Top cover over the battery bay and tail of a field rover. Tools stand on posts that are screwed down through it.

Positions are from the centreline (x) and the frame's front face (y), in mm:
- Side covers' outer faces: x = ±121.5, but ±231.5 from y = 218.5 to 525.5. At each of these steps, a 45° slant of 30 × 30 fills the inner corner.
- Tail cover's outer face: y = 901.5. The nose cover in front ends at y = 136.5. A rubber seal, 1.2 wide when free, fills the seam between them; it lies on the frame and on a steel strip, 198 × 18 × 1.5, that is welded under this cover's front edge.
- M8 fixings, on flush steel supports: x = ±110 at y = 230 and 514; x = ±89 at y = 516, 720 and 869.
- Six posts, at x = ±110 and at y = 720, carry 185 kg together on 16 mm washers.
- Rain, mud, and bare hands along the edges.

Ten are needed a year.

The tool load goes straight down at the six posts, where the sheet lies on steel. On average each post brings 1,815 / 6 = 302 N, about 2 MPa under its washer. The sheet is squeezed and never has to span with that load, so 1.5 mm DC01 is enough. It weighs about 3.0 kg; 2 mm would weigh 4.0 kg.

I make it as one flat piece, cut by laser. A joint between spine and pods would be one more place for rain to enter. The outline ends flush with the side and tail covers, and the front edge stops at y = 137.5, which leaves a 1 mm seam to the nose cover. That squeezes the 1.2 mm seal by a sixth and keeps the rain out. A seam only 0.2 mm wider would leave the seal loose, and the screw holes let this cover shift by 0.5 mm. So this cover is screwed down first, and the nose cover is then pushed back to a 1 mm seam before its own fixings are tightened.

All ten holes are 9 mm, so M8 screws have 0.5 mm of play all round for a welded frame. The sheet is too large to tumble, so its edges are chamfered 0.3 mm before powder coating.

The model, in OpenSCAD:

```openscad
// Main deck.

$fn = 96;

TUBE = 20;
LENGTH = 900;
HALF = 120;
POD_HALF = 230;
POD_FRONT = 220;
POD_REAR = 524;
RAIL_X = HALF - TUBE / 2;
POD_Y = [POD_FRONT + TUBE / 2, POD_REAR - TUBE / 2];
TAB = 22;
BOLT_X = HALF - TUBE - TAB / 2;
SHEET = 1.5;
BEVEL = 31;  // the slant between a side and its shoulder
DECK_SEAM = 137;
SEAM_GAP = 1;
DECK_SCREW_Y = 516;
DECK_STUD_Y = 720;
DECK_SOCKET_Y = 869;
SIDES = [1, -1];
eps = 0.01;

// The points and their mirror images across x = 0.
function both(points) = [for (p = points, s = SIDES) [s * p[0], p[1], p[2]]];

// A polygon; radius rounds all its corners, outer and inner.
module shape(points, radius) {
    offset(r = -radius) offset(r = 2 * radius) offset(delta = -radius)
        polygon(points);
}

// A flat piece on z = 0 with round holes [x, y, d].
module plate(thickness, holes) {
    difference() {
        linear_extrude(thickness) children();
        for (h = holes)
            translate([h[0], h[1], -eps])
                cylinder(d = h[2], h = thickness + 2 * eps);
    }
}

OUTER = HALF + SHEET;
POD_OUTER = POD_HALF + SHEET;

front = POD_FRONT - SHEET;
rear = POD_REAR + SHEET;
slant = BEVEL - 1;
half = [
    [OUTER, DECK_SEAM + SEAM_GAP / 2],
    [OUTER, front - slant],
    [OUTER + slant, front],
    [POD_OUTER, front],
    [POD_OUTER, rear],
    [OUTER + slant, rear],
    [OUTER, rear + slant],
    [OUTER, LENGTH + SHEET],
];
holes = both([
    for (y = [DECK_SCREW_Y, DECK_STUD_Y, DECK_SOCKET_Y]) [BOLT_X, y, 9],
    for (y = POD_Y) [RAIL_X, y, 9],
]);

plate(SHEET, holes)
    shape(concat(half, [for (i = [len(half) - 1 : -1 : 0]) [-half[i][0], half[i][1]]]), 1.5);
```
